Connect a small crank to the lug on a toy's head, so that the head nods as the body rears. The two pin centres are 32.7 mm apart.

Each pin is steel. It has a knurled end, 2.0 mm across and 2.6 mm long, that must sit fast in your part, up to a square 3 mm shoulder that turns in the crank or in the lug. Both pins enter from the same side. The crank and the lug pass close along that face, so nothing may stand out from it.

In normal play the load is about 1 N. If a child blocks this nod while the body rears, the push can reach about 160 N in mid-stroke and more toward the end, limited only by a clutch further back. Quantity: 200,000 a year, one per toy.

A flat steel link is enough, as both pins are parallel and enter from the same side. It is 2.6 mm thick, so each knurl is held over most of its length. The holes are 1.95 mm for a press fit, 0.025 mm a side, which the crests of the knurl take up as they bite in and flatten. Both faces have a lead-in, so the link cannot be fitted the wrong way round.

The eyes are 5.6 mm across. Beside the hole that leaves about as much material as the shank has, which is 3.6 mm wide. At 160 N a push along the link's middle gives both 17 MPa, little even for acetal. But the crank and the lug are about 2.2 mm thick and run 0.3 mm off the link's face, so the pins bring the push in 1.3 + 0.3 + 1.1 = 2.7 mm beside that middle. This bends the shank with 160 × 2.7 = 432 N mm, which adds 432 / 4.06 = 106 MPa. Acetal yields at about 65 MPa.

Buckling speaks against acetal too. Even under a central push, an acetal shank with free ends gives way at π² × 2,600 × 5.3 / 32.7² = 127 N, short of the held-head case. The pins, pressed in square, may stiffen the ends, but they have play in the crank and the lug, so this can't be counted on.

So acetal would miss the held-head case: it would see about 123 MPa, nearly twice what it bears. The link is therefore of steel with a yield of at least 300 MPa, such as S315MC, and weighs 2.9 g instead of 0.5 g. That bears the 123 MPa, and a push of up to about 160 × 300 / 123 = 390 N; it buckles only at about 10,000 N.

The pins come next. The hole grips their 2 mm ends only below the lead-in, 0.25 mm deep, so 160 N bends them with 160 × (0.25 + 0.3 + 1.1) = 264 N mm, which gives 264 / 0.785 = 336 MPa. Their designer is asked for steel that yields at no less than 400 MPa, as cold-headed pins do unless they are annealed. They then bear about 160 × 400 / 336 = 190 N, less than the link.

But toward the end the crank comes nearly into line with the link, and there the clutch lets through more than 390 N. How much of that the give in the other parts takes up is not known. A thicker acetal shank is no sure cure: at 5 mm it would still see 160 / 18 + 160 × 3.9 / 15 = about 50 MPa, which leaves little for the higher push. A test with the head held, in mid-stroke and toward the end, must show that the steel link, the pins, the crank and the lug stand it.

The link is fine-blanked flat, with its lead-ins coined, and tumbled, so that no burr stands out from a face, as either face may lie against the crank and the lug. About 5 µm of nickel keeps it from rust; the holes are held to 1.95 mm after plating.

The part in build123d (millimetres):

```python
"""Head link, fine-blanked from steel."""

import math
from build123d import *

TIGHT = 0.05
LEAD_IN = 0.25
WIRE = 2.0
SHOULDER = (-75, 37)
NECK = (-103, 47.5)
HEAD_CRANK = (7, 93)
HEAD_LUG = (16.5, 84)
INNER_ROD_Y = (9.1, 11.7)
EYE_R = 2.8


def polar(centre, r, way):
    return (centre[0] + r * math.cos(math.radians(way)), centre[1] + r * math.sin(math.radians(way)))


def spot(axis, u, v, level):
    return Vector({"x": (level, u, v), "y": (u, level, v), "z": (u, v, level)}[axis])


def rect(u0, u1, v0, v1):
    return [(u0, v0), (u1, v0), (u1, v1), (u0, v1)]


def post(axis, centre, d, start, end, draft=0.6):
    """A round boss or core pin, d across at start and narrowing toward end."""
    base, high = Plane(spot(axis, *centre, start), z_dir=spot(axis, 0, 0, end - start)), abs(end - start)
    return Solid.make_cone(d / 2, d / 2 - high * math.tan(math.radians(draft)), high, base) if draft else Solid.make_cylinder(d / 2, high, base)


def bore(axis, d, start=-40, end=40, centre=(0, 0)):
    return post(axis, centre, d, start, end, draft=0)


def seat(axis, d, mouth, end, centre=(0, 0)):
    """A hole for a shaft or pin, with a lead-in at its mouth."""
    return bore(axis, d, mouth, end, centre) + post(axis, centre, d + 2 * LEAD_IN, mouth, mouth + math.copysign(LEAD_IN + 0.05, end - mouth), draft=45)


def cut(*solids):
    add(solids, mode=Mode.SUBTRACT)


a = (SHOULDER, HEAD_CRANK)
b = (NECK, HEAD_LUG)
planes = INNER_ROD_Y
holes = [WIRE - TIGHT] * 2
edges = (-1.8, 1.8)

length, thick = math.dist(polar(a[0], *a[1]), polar(b[0], *b[1])), planes[1] - planes[0]
with BuildPart() as link:
    with BuildSketch(Plane.XZ):
        with Locations((0, 0), (length, 0)):
            Circle(EYE_R)
        Polygon(*rect(0, length, *edges), align=None)
    extrude(amount=-thick)
    cut(*(seat("y", hole, face, thick - face, (x, 0)) for x, hole in zip((0, length), holes) for face in (0, thick)))

result = link.part
```
